- Keeps a floor robot's sprung bumper from coming off, while letting it move back 4 mm.
- Datum: the stop point for the bumper's tab, on the roof of a pocket in the chassis's underside; heights downward.
- Pocket: 35 wide, reaching 12 mm behind the datum, open in front and below. The robot's belly is 7 mm below the roof, and nothing may hang lower.
- Tab: slides in the pocket, 14 wide, about 2.2 thick, its middle 1.3 below the roof. Its slot is 4.8 wide and 8.9 long, and its rear end rests 2 mm behind the datum.
- Chassis bosses for 2.9 mm screws: 12 to each side, 4 behind.
- A spring pushes the tab forward with 1 to 2 N; someone dragging the robot by its bumper adds 20 N.
- 120,000 a year.

This is a small cover plate that closes the pocket from below and carries the stop. A 4 mm peg stands in the tab's slot and holds the bumper out against its spring. When the bumper moves back 4 mm, the slot's front end still clears the peg by 0.85 mm, so a knock from the front never reaches it. Sideways the slot leaves 0.4 mm on each side, about the play in the bumper's guides, so a slanting knock may touch the peg.

Dragging and the spring together put up to 22 N on the peg, 1.3 mm from its root: about 4.6 MPa, easy for moulded ABS.

The plate is 33 × 14 × 2 mm. Two bosses of 7 mm stand on it and meet the pocket's roof, so the screws clamp solid plastic and leave a 2.6 mm gap in which the tab slides freely. The plate's underside sits 4.6 mm below the roof, which leaves 2.4 mm for the screw heads above belly level. It draws straight from a two-part mould.

The model, in build123d:

```python
"""Bumper retainer. The brief's datum lies at (0, 118, 17); y runs forward and z up."""

from build123d import *

WALL = 2
DRAFT = 0.7
CLEAR = 3.3
BUMPER_PEG_Y = 118
RETAINER_SCREW = (12, -4)
RETAINER_Z, POCKET_ROOF = 12.4, 17
ADD = Mode.ADD
CUT = Mode.SUBTRACT


def outline(points, radius=0):
    """A flat outline through the points, its corners rounded."""
    face = Face(Wire.make_polygon([(x, y, 0) for x, y in points]))
    face = face if face.normal_at().Z > 0 else Face(Wire.make_polygon([(x, y, 0) for x, y in points[::-1]]))
    return face.fillet_2d(radius, face.vertices()) if radius else face


def rect(x0, x1, y0, y1, radius=0):
    return outline([(x0, y0), (x1, y0), (x1, y1), (x0, y1)], radius)


def disc(centre, d):
    return Face(Wire.make_circle(d / 2, Plane((*centre, 0))))


def discs(centres, d):
    return [disc(centre, d) for centre in centres]


def prism(face, start, end, along="Z", draft=DRAFT):
    """The outline drawn from start to end; deeper than 3 it narrows on its way by the draft. Outlines lie in (x, y), (y, z) or (x, z)."""
    plane, sign = {"Z": (Plane.XY, 1), "X": (Plane.YZ, 1), "Y": (Plane.XZ, -1)}[along]
    way = Vector(0, 0, sign * (end - start))
    solid = Solid.extrude(face.moved(Pos(0, 0, sign * start)), way)
    if draft > 1 or draft and abs(end - start) > 3.001:
        sides = [f for f in solid.faces() if abs(f.normal_at().Z) < 0.5]
        solid = solid.draft(sides, Plane((0, 0, sign * start), z_dir=way), draft)
    return solid.moved(plane.location)


def pad(faces, start, end, along="Z", draft=DRAFT, mode=ADD):
    """Adds drafted bodies to the piece that is being built."""
    add([prism(face, start, end, along, draft) for face in (faces if isinstance(faces, list) else [faces])], mode=mode)


def pocket(faces, start, end, along="Z", draft=DRAFT):
    pad(faces, start, end, along, draft, CUT)


def retainer_screws(x):
    return [(x + side * RETAINER_SCREW[0], BUMPER_PEG_Y + RETAINER_SCREW[1]) for side in (1, -1)]


with BuildPart() as retainer:
    pad(rect(-16.5, 16.5, BUMPER_PEG_Y - 9, BUMPER_PEG_Y + 5, 3), RETAINER_Z, RETAINER_Z + WALL)
    pad(discs(retainer_screws(0), 7) + [disc((0, BUMPER_PEG_Y), 4)], RETAINER_Z + WALL, POCKET_ROOF)
    pocket(discs(retainer_screws(0), CLEAR + 0.1), RETAINER_Z, POCKET_ROOF)

result = retainer.part
```
